In a robot's base joint, a motor beside the axis drives the hollow input sleeve of a reducer. This gear sits on that sleeve. Distances run along the axis from the sleeve's shoulder.

- Sleeve: 80.02 mm in diameter with a 10 mm key; the shoulder at 0 is 86 mm across.
- Motor pinion: module 2, 22 teeth, 20° pressure angle, axis 100 mm away, teeth from −1 to 23 mm.
- Bearing: its inner ring, 80 mm bore and about 86 outside, starts at 22 mm and must be held off by this gear. The housing's floor also lies at 22 mm, outside the bearing.
- Room round the gear: 168 mm diameter.
- Torque on the sleeve: 27 N m rated, 67 N m peak, at up to 1,200 rpm, both ways, in grease.
- The sleeve is thin and must not be squeezed out of round.
- 200 a year.

A centre distance of 100 mm at module 2 leaves 100 − 22 = 78 teeth. The tips then stand at 160 mm and clear the 168 mm room by 4 mm all round.

At peak the teeth carry 67 / 0.078 = 860 N. Over a face 18 mm wide that is 48 N/mm, light work for hardened 16MnCr5. The pinion overlaps the face at both ends, so small axial errors cost no contact.

A hub 4 mm long and 86 mm across fills the gap to the bearing. It rests on the inner ring only and keeps the rim 4 mm off the housing floor. The keyway cuts through the hub's 3 mm wall, which is acceptable because the hub only spaces.

The bore is 80 mm, for 0.02 mm of interference. That centres the gear without squeezing the sleeve much, and the key takes the torque. The blank is turned, its keyway is broached, and it is hobbed and case-hardened. Hardening can move the bore by more than the 0.02 mm of the fit, so the bore is turned with grinding stock and ground to 80 mm afterwards, true to the teeth.

CAD program (CadQuery, mm):

```python
"""Centre gear. z = 0 is the rim's face toward the bearing, 18 mm from the sleeve's shoulder; +Z points to the shoulder."""

import math
import cadquery as cq

BACKLASH = 0.025
J1_SLEEVE = 80
J1_MODULE = 2
J1_WHEEL = 78
J1_GEAR_Z = 331
J1_GEAR_WIDE = 18
J1_BEARING_Z = 353
EDGE = 0.4
KEY = 10
KEYWAY_TOP = J1_SLEEVE / 2 + 3.3
HUB = J1_SLEEVE + 6  # its hub rests on the 6816 bearing's inner ring
HUB_LONG = J1_BEARING_Z - J1_GEAR_Z - J1_GEAR_WIDE


def polar(r, angle):
    return r * math.cos(math.radians(angle)), r * math.sin(math.radians(angle))


def half_tooth(module, teeth, r, backlash):
    """Half the angle of an involute tooth of 20 degrees, at the radius r."""
    pitch, angle = module * teeth / 2, math.radians(20)
    a = math.acos(min(pitch * math.cos(angle) / r, 1))
    return math.degrees((math.pi / 2 - backlash) * module / 2 / pitch + math.tan(angle) - angle - math.tan(a) + a)


def tooth_gap(module, teeth, wide, backlash=BACKLASH):
    """The gap after the tooth that stands on +X."""
    pitch, step = module * teeth / 2, 360 / teeth
    root, past = pitch - 1.25 * module, pitch + 1.1 * module
    radii = (root, (root + past) / 2, past)
    first = [polar(r, half_tooth(module, teeth, r, backlash)) for r in radii]
    second = [polar(r, step - half_tooth(module, teeth, r, backlash)) for r in radii]
    return (
        cq.Workplane("XY")
        .moveTo(*first[0])
        .threePointArc(first[1], first[2])
        .threePointArc(polar(past, step / 2), second[2])
        .threePointArc(second[1], second[0])
        .close()
        .extrude(wide)
    )


bore_r = J1_SLEEVE / 2
hub_r = HUB / 2
tip_r = J1_MODULE * (J1_WHEEL + 2) / 2

# The blank, with its edges chamfered
wheel = (
    cq.Workplane("YZ")
    .polyline([
        (bore_r + EDGE, -HUB_LONG),
        (hub_r - EDGE, -HUB_LONG),
        (hub_r, -HUB_LONG + EDGE),
        (hub_r, 0),
        (tip_r - EDGE, 0),
        (tip_r, EDGE),
        (tip_r, J1_GEAR_WIDE - EDGE),
        (tip_r - EDGE, J1_GEAR_WIDE),
        (bore_r + EDGE, J1_GEAR_WIDE),
        (bore_r, J1_GEAR_WIDE - EDGE),
        (bore_r, -HUB_LONG + EDGE),
    ])
    .close()
    .revolve(360, (0, 0), (0, 1))
)

# The keyway
wheel = wheel.cut(
    cq.Workplane("XY", origin=(0, 0, -HUB_LONG))
    .box(KEYWAY_TOP, KEY, HUB_LONG + J1_GEAR_WIDE, centered=(False, True, False))
)

# The teeth; one stands on +X
gap = tooth_gap(J1_MODULE, J1_WHEEL, J1_GEAR_WIDE).val()
gaps = cq.Workplane("XY").polarArray(0, 0, 360, J1_WHEEL).eachpoint(lambda loc: gap.moved(loc))

result = wheel.cut(gaps)
```
